- Job: a stay that holds one screw of a plastic body panel on a feed robot's steel frame.
- Datum: the screw's axis, where it meets the panel's inside face. That face is upright here.
- The screw is M8 with 11 mm of thread. Its 10 mm shoulder must seat hard on the stay, because the panel floats on the shoulder.
- Frame: a level steel plate, its top 155 mm under the axis. The plate's edge lies between 3 mm outside the panel's inside face and 11 mm behind it; from there the plate runs at least 80 mm inward.
- Load: 300 N in or out at the screw, when somebody leans on the panel.
- Damp barn air; the frame is painted after assembly.
- Ten places on each robot are alike: 1,000 a year.

The stay is a cantilever 155 mm high with a push at its top. An angle bent from one strip of S235 does this: laser cut, bent once and tapped, with no tooling.

The strip is 35 mm wide and 8 mm thick. At the bend, 300 N x 147 mm = 44 Nm meets a section modulus of 35 x 8² / 6 = 373 mm³, which gives 118 MPa, half the yield. At 5 mm thickness it would be about 300 MPa and bend for good. The 8 mm also gives the M8 a full diameter of thread without a nut behind it, where nobody could hold one.

The upright ends 16 mm above the hole. The foot runs 55 mm inward. Behind the bend 37 mm of it are flat, and all of that lies on the plate even where the plate's edge is furthest back. It is welded down, and the tapped hole serves to hold the stay in the welding fixture. The inside bend radius is 10 mm.

The part in build123d (millimetres):

```python
"""Long tab."""

import functools
import math
from bisect import bisect
from collections import defaultdict, namedtuple
from itertools import accumulate
from build123d import *

WALL = 4.5
WALLS = defaultdict(lambda: WALL, {"Outlet panel": 5})  # the largest panel is thickest
SKIN = [
    (650, 40, 1420, 40, 1250, 40, 1.9),
    (704, 120, 1497, 120, 1375, 120, 2.0),  # hem
    (727, 200, 1535, 200, 1440, 200, 2.35),
    (734, 280, 1549, 280, 1485, 280, 2.7),
    (735, 390, 1556, 390, 1525, 390, 2.95),
    (735, 520, 1558, 520, 1542, 520, 3.0),
    (734, 850, 1557, 850, 1542, 850, 3.0),
    (733, 1150, 1556, 1130, 1542, 1150, 3.0),
    (731, 1400, 1547, 1310, 1541, 1400, 3.0),
    (726, 1510, 1518, 1430, 1537, 1510, 3.0),  # shoulder under the waist
    (706, 1595, 1478, 1530, 1516, 1595, 3.0),
    (701, 1628, 1470, 1565, 1510, 1628, 3.0),  # waist groove
    (717, 1690, 1486, 1605, 1524, 1690, 3.0),
    (720, 1725, 1489, 1640, 1526, 1725, 3.0),  # ridge
    (706, 1870, 1448, 1835, 1474, 1850, 2.95),
    (675, 1965, 1466, 1945, 1428, 1945, 2.85),
    (654, 2004, 1502, 2014, 1410, 1988, 2.72),
    (641, 2025, 1546, 2056, 1452, 2018, 2.6),  # lip under the scanner slot
    (626, 2045, 1560, 2095, 1498, 2045, 2.5),  # edge of the visors
    (585, 2088, 1515, 2140, 1432, 2082, 2.45),
    (520, 2126, 1320, 2180, 1180, 2126, 2.5),  # crown
    (470, 2140, 1050, 2176, 990, 2140, 2.5),
    (200, 2174, 500, 2178, 520, 2174, 2.5),
]
BROW_Y = 682  # the swelling that the funnel is sunk into
SKIRT_HOOP_Z, DECK_Z, NOSE_BOW_Z, MID_HOOP_Z, TOP_HOOP_Z = (112, 118), (415, 425), (540, 545), (1255, 1260), (1715, 1720)
TAB_T, TAB_W, TAB_R, TAB_FOOT, TAB_END, TAB_HOLD = 8, 35, 10, 55, 16, 24
KNEE_FOOT = 42
SHORT_TAB_RISE = 45


def cos(a):
    return math.cos(math.radians(a))


def sin(a):
    return math.sin(math.radians(a))


def ease(f):
    f = min(max(f, 0), 1)
    return f * f * (3 - 2 * f)


def path(corners, closed=False):
    """Lines through corners (x, y); a corner (x, y, r) is rounded."""
    points, edges, ends = [Vector(c[0], c[1]) for c in corners], [], []
    for k, (p, c) in enumerate(zip(points, corners)):
        if len(c) < 3 or not c[2]:
            ends.append((p, None, p))
            continue
        a, b = (points[k - 1] - p).normalized(), (points[(k + 1) % len(points)] - p).normalized()
        half = math.acos(a.dot(b)) / 2
        ends.append((p + a * (c[2] / math.tan(half)), p + (a + b).normalized() * (c[2] / math.sin(half) - c[2]), p + b * (c[2] / math.tan(half))))
    for k, (start, middle, end) in enumerate(ends):
        if middle is not None:
            edges.append(Edge.make_three_point_arc(start, middle, end))
        if (closed or k + 1 < len(ends)) and (end - ends[(k + 1) % len(ends)][0]).length > 1e-6:
            edges.append(Edge.make_line(end, ends[(k + 1) % len(ends)][0]))
    return Wire(edges)


def outline(corners):
    """The face inside a closed path, looking up."""
    face = Face(path(corners, closed=True))
    return face if face.normal_at().Z > 0 else -face


def beside(corners, by):
    """An open path's corners, moved so far to its left."""
    points = [Vector(c[0], c[1]) for c in corners]
    ways = [(b - a).normalized() for a, b in zip(points, points[1:])]
    moved = []
    for k, (p, c) in enumerate(zip(points, corners)):
        a, b = ways[max(k - 1, 0)], ways[min(k, len(ways) - 1)]
        q = p + Vector(-a.Y - b.Y, a.X + b.X) * (by / (1 + a.dot(b)))
        moved.append((q.X, q.Y, c[2] - by * math.copysign(1, a.cross(b).Z) if len(c) > 2 and c[2] else 0))
    return moved


def folded(points, t, r=None):
    """The section of a bent sheet whose middle runs through the points; r is the inside radius."""
    corners = [points[0], *((*p, (r or t) + t / 2) for p in points[1:-1]), points[-1]]
    return outline(beside(corners, t / 2) + beside(corners, -t / 2)[::-1])


def frame(at, z, x):
    return Plane(at, x_dir=x, z_dir=z).location


STEPS = [sum(math.dist(a[k:k + 2], b[k:k + 2]) for k in (0, 2, 4)) / 3 for a, b in zip(SKIN, SKIN[1:])]
RUN = [0, *accumulate(STEPS)]
RATES = [[(v - u) / h for u, v in zip(a, b)] for a, b, h in zip(SKIN, SKIN[1:], STEPS)]
SLOPES = [RATES[0], *([2 * p * q / (p + q) if p * q > 0 else 0 for p, q in zip(a, b)] for a, b in zip(RATES, RATES[1:])), RATES[-1]]


@functools.cache
def skin_row(run):
    """The row at that distance up the shell, on curves that never overshoot the given rows."""
    k = min(max(bisect(RUN, run) - 1, 0), len(STEPS) - 1)
    h = STEPS[k]
    t = (run - RUN[k]) / h
    return [(1 + 2 * t) * (1 - t) ** 2 * a + t * (1 - t) ** 2 * h * p + t * t * (3 - 2 * t) * b + t * t * (t - 1) * h * q
            for a, b, p, q in zip(SKIN[k], SKIN[k + 1], SLOPES[k], SLOPES[k + 1])]


def skin_point(turn, run):
    """A point of the shell's outside; turn goes from the nose (0) over the near side to the tail (180)."""
    half, side_z, nose, nose_z, tail, tail_z, n = skin_row(run)
    r = (abs(cos(turn)) ** n + abs(sin(turn)) ** n) ** (-1 / n)
    u, fore = r * cos(turn), ease(0.5 + r * cos(turn))
    x, y = u * (tail + (nose - tail) * fore), half * r * sin(turn)
    z = side_z + ((nose_z if u > 0 else tail_z) - side_z) * u ** 4
    swell = ease((x - 700) / 400) * ease((1500 - x) / 360) * ease((z - 240) / 280) * ease((1440 - z) / 320)
    return x, -y - math.copysign(swell * max(BROW_Y - abs(y), 0) * ease((abs(y) - 200) / 330), y), z


def normal(surface, s, t):
    """The direction that points out of a surface."""
    (ax, ay, az), (bx, by, bz) = ([q - p for p, q in zip(surface(s - ds, t - dt), surface(s + ds, t + dt))] for ds, dt in ((0, 2), (0.2, 0)))
    return Vector(ay * bz - az * by, az * bx - ax * bz, ax * by - ay * bx).normalized()


def skin_at(x=None, y=None, z=None, turn=None, end=1):
    """Turn and run of the place on the near side that has two given coordinates; end says nose (1) or tail (-1) where x is open."""
    def miss(a, s):
        return [v - w for v, w in zip((*skin_point(a, s), a), (x, y, z, turn)) if w is not None]
    a = turn if turn is not None else 90 - 70 * (end if x is None else x / 1560)
    s = RUN[-3] if z is None else RUN[bisect([row[1] for row in SKIN], z) - 1]
    for _ in range(60):
        (f, g), (fa, ga), (fs, gs) = miss(a, s), miss(a + 0.01, s), miss(a, s + 0.1)
        if abs(f) + abs(g) < 1e-4:
            break
        fa, ga, fs, gs = (fa - f) / 0.01, (ga - g) / 0.01, (fs - f) / 0.1, (gs - g) / 0.1
        a -= min(max((f * gs - g * fs) / (fa * gs - ga * fs), -8), 8)
        s -= min(max((g * fa - f * ga) / (fa * gs - ga * fs), -40), 40)
    return a, s


def on_skin(**where):
    return Vector(skin_point(*skin_at(**where)))


Hollow = namedtuple("Hollow", "depth profile floor", defaults=(None, None))  # round, with a profile; or oblong, with a floor
SPOT = Hollow(3, [(0, 0), (15, 0), (71, 11)])
DIMPLE = Hollow(11.5, [(0, 0), (19.5, 0, 20), (36, 9, 32), (80, 17)])
WIDE_SPOT = Hollow(2.5, [(0, 0), (24, 0), (80, 11)])
Seat = namedtuple("Seat", "place hollow")
Mount = namedtuple("Mount", "panel plate seats")  # one stay: what it carries, and the height of the face that it is welded to


def seat(hollow, tilt=None, face=None, **where):
    """A seat on the near side. Its place has z out of the shell and y level; face and tilt, if given, say where z points."""
    a, s = skin_at(**where)
    n = normal(skin_point, a, s)
    face = math.degrees(math.atan2(n.X, -n.Y)) if face is None else face
    tilt = math.degrees(math.asin(n.Z)) if tilt is None else tilt
    out, level = Vector(sin(face) * cos(tilt), -cos(face) * cos(tilt), sin(tilt)), Vector(cos(face), sin(face), 0)
    return Seat(frame(Vector(skin_point(a, s)) - out * hollow.depth, out, level.cross(out)), hollow)


def tabs(rise, lean, *uses):
    """Tabs of one kind. Each use names panel, plate, side of the plate, hollow and places."""
    return [Mount(panel, plate[side > 0], [seat(hollow, tilt=side * lean, z=plate[side > 0] + side * (rise + (hollow.depth + WALLS[panel]) * sin(lean)), **(p if isinstance(p, dict) else {"x": p}))])
            for panel, plate, side, hollow, *places in uses for p in places]


def knee(panel, plate, x, *rows, hollow=SPOT):
    """A stay with seats (height, tilt) above one another, in the upright plane that the first one faces."""
    first = seat(hollow, tilt=rows[0][1], x=x, z=rows[0][0])
    p, level, seats = first.place.position, Plane(first.place).y_dir, [first]
    for z, tilt in rows[1:]:
        for _ in range(12):
            x -= (on_skin(x=x, z=z) - p).dot(level) * level.X
        seats.append(seat(SPOT, tilt=tilt, face=math.degrees(math.atan2(level.Y, level.X)), x=x, z=z))
    return [Mount(panel, plate, seats)]


NOSE, TAIL, CHIN, MASK = dict(y=-190, end=1), dict(y=-190, end=-1), dict(y=-120, end=-1), dict(y=-310, end=-1)  # screws at the two ends
COWL_SCREW_Z, MASK_SCREW_Z, LAMP_SCREW_Z, SKIRT_SCREW_Z = (1903, 2008), 1893, 1812, 222
STAYS = {
    "Short tab": tabs(SHORT_TAB_RISE, 0, ("Lower band", DECK_Z, 1, SPOT, 0, -1060), ("Lower band", DECK_Z, -1, WIDE_SPOT, -372, 372),
                      ("Tail panel", MID_HOOP_Z, 1, SPOT, TAIL), ("Nose chin", NOSE_BOW_Z, 1, SPOT, 1478)),
    "Tab": tabs(65, 0, ("Service panel", MID_HOOP_Z, -1, DIMPLE, -165), ("Outlet panel", DECK_Z, 1, DIMPLE, 455)),
    "Long tab": tabs(155, 0, ("Service panel", DECK_Z, 1, DIMPLE, -1395, -740, -165), ("Tail panel", DECK_Z, 1, DIMPLE, TAIL),
                     ("Outlet panel", NOSE_BOW_Z, 1, DIMPLE, 1405), ("Nose panel", NOSE_BOW_Z, 1, SPOT, NOSE)),
    "Leaning tab": tabs(45, 6, ("Service panel", TOP_HOOP_Z, 1, DIMPLE, -1075, -670, -165), ("Outlet panel", TOP_HOOP_Z, 1, DIMPLE, 370, 975), ("Lower band", DECK_Z, -1, SPOT, -1050),
                        ("Nose panel", MID_HOOP_Z, 1, SPOT, NOSE)),
    "Steep tab": tabs(45, 17, ("Outlet panel", MID_HOOP_Z, 1, DIMPLE, 1280), ("Cowl", TOP_HOOP_Z, 1, SPOT, 1345), ("Tail mask", TOP_HOOP_Z, 1, SPOT, MASK),
                      ("Nose panel", TOP_HOOP_Z, 1, SPOT, NOSE), ("Tail panel", TOP_HOOP_Z, 1, SPOT, TAIL)),
    "Chin tab": tabs(22, -5, ("Tail chin", DECK_Z, 1, SPOT, -1240, CHIN)),
    "Middle skirt knee": knee("Lower band", SKIRT_HOOP_Z[1], 0, (SKIRT_SCREW_Z, -7)),
    "Front skirt knee": knee("Lower band", DECK_Z[0], 975, (292, -16), (SKIRT_SCREW_Z, -30)),
    "Nose lip knee": knee("Nose lip", SKIRT_HOOP_Z[1], 1170, (SKIRT_SCREW_Z, -35)),
    "Tail lip knee": knee("Tail lip", SKIRT_HOOP_Z[1], -1200, (SKIRT_SCREW_Z, -42)),
    "Shoulder knee": knee("Outlet panel", MID_HOOP_Z[1], 1235, (1473, 10), hollow=DIMPLE),
    "Tail cowl knee": knee("Cowl", TOP_HOOP_Z[1], -980, (1865, 17), (2002, 30)),
    "Rear cowl knee": knee("Cowl", TOP_HOOP_Z[1], -375, *zip(COWL_SCREW_Z, (19, 30))),
    "Middle cowl knee": knee("Cowl", TOP_HOOP_Z[1], 100, *zip(COWL_SCREW_Z, (19, 29))),
    "Front cowl knee": knee("Cowl", TOP_HOOP_Z[1], 895, *zip(COWL_SCREW_Z, (17, 28))),
    "Nose mask knee": knee("Cowl", TOP_HOOP_Z[1], 1050, (MASK_SCREW_Z, 15)),
    "Tail mask knee": knee("Tail mask", TOP_HOOP_Z[1], -1130, (MASK_SCREW_Z, 23)),
    "Nose lamp knee": knee("Cowl", TOP_HOOP_Z[1], 1115, (LAMP_SCREW_Z, 12)),
    "Tail lamp knee": knee("Tail mask", TOP_HOOP_Z[1], -1203, (LAMP_SCREW_Z, 18)),
}
CLEAR = {3: 3.4, 4: 4.5, 5: 5.5, 6: 6.6, 8: 9, 10: 11, 12: 13.5, 14: 15.5, 16: 17.5}  # tapped holes are drawn at the thread's diameter


def drill(points, d, plane=Plane.XY, depth=None):
    """Holes from a plane: right through, or so deep against its normal."""
    with Locations(plane), Locations(*points):
        if depth:
            Cylinder(d / 2, depth, align=(Align.CENTER, Align.CENTER, Align.MAX), mode=Mode.SUBTRACT)
        else:
            Hole(d / 2)


def through_wall(places, d, t):
    for place in places:
        drill([(0, 0)], d, Plane(place).offset(1), t + 2)


KNEE_LEAN = {"Middle skirt knee": -32, "Nose lip knee": -64, "Tail lip knee": -56}  # the other knees have an upright leg


def stay_place(mount):
    """A stay's origin is its first hole, on the panel's inside; x points out of the shell and z away from the plate."""
    s = Plane(mount.seats[0].place * Pos(0, 0, -WALLS[mount.panel]))
    return frame(s.origin, (0, 0, math.copysign(1, s.origin.Z - mount.plate)), Vector(s.z_dir.X, s.z_dir.Y, 0))


def stay_seats(name):
    """A stay's seats in its own coordinates, and the height of its sole."""
    mount = STAYS[name][0]
    return [Plane(stay_place(mount).inverse() * s.place * Pos(0, 0, -WALLS[mount.panel])) for s in mount.seats], -abs(stay_place(mount).position.Z - mount.plate)


name = "Long tab"
bolts = ()

seats, foot = stay_seats(name)
spots, ways = [Vector(s.origin.X, s.origin.Z) for s in seats], [Vector(-s.z_dir.Z, s.z_dir.X) for s in seats]
lean = KNEE_LEAN.get(name, 0)
bends = [spots[0] - ways[0] * TAB_HOLD] if "knee" in name else []
start, way = (bends[0], Vector(-sin(lean), cos(lean))) if bends else (spots[0], ways[0])
heel = start + way * ((foot - start.Y) / way.Y)
bends += [a + u * ((b - a).cross(v).Z / u.cross(v).Z) for a, b, u, v in zip(spots, spots[1:], ways, ways[1:])]
face = [(c.X, c.Y) for c in (heel - Vector(bolts[-1] + TAB_END if bolts else KNEE_FOOT if lean else TAB_FOOT, 0), heel, *bends, spots[-1] + ways[-1] * (TAB_END + 8 * bool(bends[1:])))]
with BuildPart() as p:
    extrude(Plane.XZ * folded([c[:2] for c in beside(face, TAB_T / 2)], TAB_T, TAB_R), amount=TAB_W / 2, both=True)
    through_wall([s.location for s in seats], 8, TAB_T)
    through_wall([Pos(-x, 0, foot + TAB_T) for x in bolts], CLEAR[8], TAB_T)

result = p.part
```
